From the outlet fitting of a steering pump, a 10 mm line carries about 10 l/min at 10.3 MPa to the point where the hose supplier takes over. It starts in a 10.1 mm brazing socket 9 mm from the fitting's bolt axis, and must end turned by 47°, about 58 mm from that axis along its first direction and 13 mm to the side. A stop plate's edge bears on its flank about 14 mm from the axis, with up to 500 N, while the fitting is tightened; the engine bay brings salt and heat, and the yearly number is 60,000.

Precision tube in mild steel S235 can be bent cold and brazed, and is then plated and painted against salt.

The wall is 1.5 mm, which leaves a 7 mm bore: 10 l/min flows at 4.3 m/s, and 10.3 MPa gives only 10.3 × 7 / 3 = 24 MPa of hoop stress.

The first 25 mm are straight. They fill the socket and run well past the stop plate, which therefore meets a plain round flank. One bend of 28 mm radius, 2.8 diameters, makes the 47° turn.

A straight end of 5.5 mm reaches the handover point. It is short: enough for a brazed sleeve, too little for a compression fitting.

The model, in CadQuery:

```python
"""Pressure pipe. The origin is the centre of its end in the socket, 9 mm from the fitting's bolt axis; it starts along +Z, away from that axis, and bends toward +X."""

import math

import cadquery as cq

LINE_D = 10
LINE_WALL = 1.5
LINE_RUN = 25
LINE_BEND_R = 28
LINE_BEND = 47
LINE_END = 5.5
d = LINE_D
wall = LINE_WALL
run = LINE_RUN
radius = LINE_BEND_R
angle = LINE_BEND
end = LINE_END


def bend_point(degrees):
    """Point on the bend after the given turn."""
    a = math.radians(degrees)
    return (radius * (1 - math.cos(a)), run + radius * math.sin(a))


path = (
    cq.Workplane("XZ")
    .moveTo(0, 0)
    .lineTo(0, run)
    .threePointArc(bend_point(angle / 2), bend_point(angle))
    .polarLine(end, 90 - angle)
)

pipe = cq.Workplane("XY").circle(d / 2).circle(d / 2 - wall).sweep(path)

result = pipe
```
